- Keeps splashes out of an outdoor plug where the cable enters; one size must serve round rubber cables from 11 to 22 mm.
- Datum: a flat seat in the plug's neck, z toward the cable. The opening in the seat is 31 mm across, ringed by a ridge 35.6 mm across and 1.6 mm high.
- A clamp ring closes down to z 3.6 and then stops on its own skirt, which is 40.4 mm inside. The passage through the ring is 35.6 mm across.
- The cable's sheath begins at about z 2; ahead of that there are only loose cores.
- The electrician adapts the seal by hand, without a knife.
- The cable may be pushed, pulled and changed.
- 200,000 a year.

A seal for 11 to 22 mm cannot rely on stretch alone: a 10 mm hole on a 22 mm cable would stretch by 120%. The floor of this one therefore has three rings that tear out along grooves, where 0.6 mm of rubber is left, to 12.6, 15.2 and 17.8 mm. Changed at 13.5, 16 and 19 mm, they keep the stretch between 5 and 35%.

The lip is the 2 mm floor of a cup that points to the cable. It lies at z 7 to 9, so it closes on the sheath and not on the loose cores. The cup is 33.6 mm across and clears the clamp ring's passage.

The rim is 4.3 mm thick, and the ring squeezes it by 0.7 mm, or 16%, before the skirt seats. Its inner edge, 36 mm across, hooks over the ridge, so a moving cable cannot drag it inward.

EPDM stands weather and is moulded in one piece.

The part in FreeCAD (millimetres):

```python
"""Cable seal. A thick rim, shut in between neck and clamp ring, and a cup whose floor has tear-out rings."""

import math

import FreeCAD as App
import Part
from FreeCAD import Vector

PLAY = 0.2  # the cup narrows by this, a side, toward its floor
SEAL_RIM_R, SEAL_T, SEAL_GAP = (18, 19.8), 4.3, 3.6  # the rim free, as it is drawn, and squeezed by the clamp ring
SEAL_WALL, SEAL_CUP_R, SEAL_L, TEAR_W, TEAR_T = 2, 16.8, 9, 0.9, 0.6
SEAL_HOLES = (10, 12.6, 15.2, 17.8)  # rings tear out for cables over 13.5, 16 and 19


def outline(*corners):
    """A face from its corners; a third number rounds that corner."""
    points = [Vector(corner[0], 0, corner[1]) for corner in corners]
    bends = []  # start, arc and end of each corner
    for i, corner in enumerate(corners):
        point = points[i]
        if len(corner) == 2:
            bends.append((point, None, point))
            continue
        radius = corner[2]
        back = (points[i - 1] - point).normalize()
        ahead = (points[(i + 1) % len(points)] - point).normalize()
        half = back.getAngle(ahead) / 2
        start = point + back * (radius / math.tan(half))
        end = point + ahead * (radius / math.tan(half))
        middle = point + (back + ahead).normalize() * (radius / math.sin(half) - radius)
        bends.append((start, Part.Arc(start, middle, end).toShape(), end))

    edges = []
    for i, (start, arc, end) in enumerate(bends):
        if arc is not None:
            edges.append(arc)
        edges.append(Part.LineSegment(end, bends[(i + 1) % len(bends)][0]).toShape())
    return Part.Face(Part.Wire(edges))


def turned(*corners):
    """The section of (r, z) corners, revolved about Z."""
    return outline(*corners).revolve(Vector(0, 0, 0), Vector(0, 0, 1), 360)


(inner, outer), web, floor, hole = SEAL_RIM_R, SEAL_GAP - SEAL_WALL, SEAL_L - SEAL_WALL, SEAL_HOLES[0] / 2
tears = [corner for d in SEAL_HOLES[:0:-1] for corner in ((d / 2 + TEAR_W / 2, SEAL_L), (d / 2, floor + TEAR_T), (d / 2 - TEAR_W / 2, SEAL_L))]

result = turned((inner, web), (inner, 0, 0.5), (outer, 0, 0.5), (outer, SEAL_T, 0.5), (inner, SEAL_T, 0.5), (inner, SEAL_GAP), (SEAL_CUP_R, SEAL_GAP, 0.5),
                (SEAL_CUP_R - PLAY, SEAL_L, 2), *tears, (hole, SEAL_L, 0.5), (hole, floor), (SEAL_CUP_R - PLAY - SEAL_WALL, floor, 0.8),
                (SEAL_CUP_R - SEAL_WALL, web, 0.5))
Part.show(result)
```
